Two side walls, 60 a year, hold up a running robot's sensor head of about 2 kg, which landings shake with 3 g. Each joins the sides of two plates: with X forward from the waist axis and heights from the hip axes, the lower plate has M3 threads at X -138 and -96, height 510, and the upper one at X -98 and -42, height 662.5. The upper plate also stands on two round aluminium posts from the torso's frame, 11 mm thick and 100 long, at X 4 and 54 mm to each side of the middle. The torso's back lies in front, at X -76 at height 530, -70 at 565 and -56 at 600, and must not be touched; rain and dust reach the part.

Leaving out the posts' help, half of the head's 59 N acts on each wall, some 230 mm above the lower screws. That is 6.8 N m, or about 160 N at each of two screws 42 mm apart. Strength is therefore no problem, and the wall is there to keep the sensors from swaying fore and aft. Sideways it is only 4 mm thick and bends easily; there the two posts, several times as stiff, hold the head.

A flat plate in its own plane is stiff and cheap: 4 mm 6061, laser-cut and anodised, with no bends. Being flat, one shape serves left and right. Its front edge leans forward with the torso's back and stays about 9 mm clear of it at height 530.

Seven windows, six of them triangular, leave a lattice of diagonals, which carries the sway as push and pull while saving weight high up. Their corners have 2 mm radii. Four 3.4 mm holes take the screws.

CAD program (build123d, mm):

```python
"""Mast truss. Drawn flat: X forward, Y up."""

import math
from types import SimpleNamespace as Sizes
from build123d import *

CLEARANCE = {2.5: 2.9, 3: 3.4, 4: 4.5, 5: 5.5, 6: 6.6}
SHELF = Sizes(back=-152, half=66, low=505, top=515, screw_x=(-138, -96), screw_y=(-40, 0, 40))
NECK = Sizes(low=659, top=666, back=-106, half=66, screw_x=(-98, -42), post=(4, 54))
TRUSS_T = 4
UP = Rot(0, 0, 0)
LEFT = Rot(-90, 0, 0)
RIGHT = Rot(90, 0, 0)
FACING = {1: LEFT, -1: RIGHT}
CUT = Mode.SUBTRACT


def at(facing, *points):
    """Places whose Z looks the way of facing: the mouths of holes, the seats of screws."""
    return [Pos(*p) * facing for p in points]


def outline(points):
    """A face from corners (x, y) and rounded corners (x, y, radius)."""
    spans = []
    for before, p, after in zip([points[-1], *points], points, [*points[1:], points[0]]):
        here = Vector(*p[:2])
        u, v = (Vector(*before[:2]) - here).normalized(), (Vector(*after[:2]) - here).normalized()
        half, radius = math.radians(u.get_angle(v)) / 2, p[2] if len(p) > 2 else 0
        back = radius / math.tan(half)
        spans.append((here + u * back, here + (u + v).normalized() * (radius / math.sin(half) - radius), here + v * back) if radius else (here, None, here))
    return closed(spans)


def closed(spans):
    edges = []
    for (a, mid, b), following in zip(spans, [*spans[1:], spans[0]]):
        if mid is not None:
            edges.append(Edge.make_three_point_arc(a, mid, b))
        if (following[0] - b).length > 1e-6:
            edges.append(Edge.make_line(b, following[0]))
    face = Face(Wire(edges))
    return face if face.normal_at().Z > 0 else -face


def slab(sketch, axis, start, end, mode=Mode.ADD):
    """Extrudes sketches along an axis: (y, z) along X, (x, z) along Y, (x, y) along Z."""
    plane, way = {"X": (Plane.YZ, Vector(1, 0, 0)), "Y": (Plane.XZ, Vector(0, 1, 0)), "Z": (Plane.XY, Vector(0, 0, 1))}[axis]
    faces = [face for one in (sketch if isinstance(sketch, list) else [sketch]) for face in one.faces()]
    extrude([Pos(way * min(start, end)) * (plane * face) for face in faces], abs(end - start), dir=way, mode=mode)


def broken(profile):
    """A turned profile (diameter, z) as (radius, z); a third number chamfers that corner."""
    corners, points = [Vector(p[0] / 2, p[1]) for p in profile], []
    for k, p in enumerate(profile):
        neighbours = (corners[k - 1], corners[(k + 1) % len(profile)])
        points += [corners[k] + (n - corners[k]).normalized() * p[2] for n in neighbours] if len(p) > 2 else [corners[k]]
    return [(round(p.X, 4), round(p.Y, 4)) for p in points]


def spun(profile, places=(UP,), mode=Mode.ADD):
    """Revolves a profile about Z, at each place."""
    shape = Solid.revolve(Plane.XZ * outline(broken(profile)), 360, Axis.Z)
    add([place * shape for place in places], mode=mode)


def tube(outside, inside, z0, z1):
    return [(inside, z0), (outside, z0), (outside, z1), (inside, z1)]


def drilled(places, d, depth, above=0.0):
    spun(tube(d, 0, -depth, above), places, CUT)


def truss_screws(side, plate, out=0.0):
    return at(FACING[side], *[(x, side * (plate.half + out), (plate.low + plate.top) / 2) for x in plate.screw_x])


with BuildPart() as part:
    slab(outline([(-147, SHELF.low, 3), (-89, SHELF.low, 3), (-76, 585, 40), (-32, NECK.low - 4, 4), (-32, NECK.top + 2, 3), (NECK.back, NECK.top + 2, 3)]), "Z", 0, TRUSS_T)
    windows = [[(-134, 520), (-96, 520), (-124, 556)], [(-92, 526), (-87, 562), (-119, 562)], [(-122, 569), (-89, 569), (-113, 604)], [(-84, 575), (-71, 609), (-108, 609)],
               [(-110, 616), (-85, 616), (-101, 650)], [(-79, 619), (-66, 654), (-95, 654)], [(-72, 616), (-66, 616), (-43, 654), (-59, 654)]]
    slab([outline([(*p, 2) for p in window]) for window in windows], "Z", 0, TRUSS_T, CUT)
    drilled(at(UP, *[(p.position.X, p.position.Z, TRUSS_T) for p in truss_screws(1, SHELF) + truss_screws(1, NECK)]), CLEARANCE[3], TRUSS_T)

result = part.part
```
